A small drone holds its height by an air pressure sensor on its flight board. Gusts from the propellers enter the body and would make it hunt up and down, and daylight through the case can upset the sensor as well.

Design a cover for the sensor that lets slow pressure changes through and damps fast ones. The sensor fits within 3 x 3 mm and stands up to 1 mm high on a flat board. Above the board there are 6 mm of free height. The cover must weigh next to nothing, stay on through hard landings, and be placed by hand in a second or two. The drone is used dry, from 0 to 40 °C. We make 100,000 a year.

Air has to pass, but slowly, and open-cell foam does just that. It also shades the sensor. A moulded cap with a small vent would need a tool and a seal to the board.

The block is 6 x 5 mm and 4 mm high. Over a 3 x 3 mm sensor this leaves 1.5 mm on two sides and 1 mm on the others for double-sided tape on the board. The foam gives way over the sensor, so it needs no pocket, and about 3 mm of it remains above. That leaves 2 mm free above the block, so the body doesn't press on it. Only the foam's own spring bears on the sensor: squeezed by a quarter, soft foam pushes back with no more than about 5 kPa, which is 0.05 N on 9 mm².

A steel-rule die cuts it from sheet. The corners are rounded by 0.6 mm. With no top or bottom and no hand, it can't be put on the wrong way up.

The model, in CadQuery:

```python
"""Barometer foam."""

import cadquery as cq

FOAM = (6, 5, 4)
FOAM_R = 0.6

result = (
    cq.Workplane("XY")
    .box(*FOAM, centered=(True, True, False))
    .edges("|Z")
    .fillet(FOAM_R)
)
```
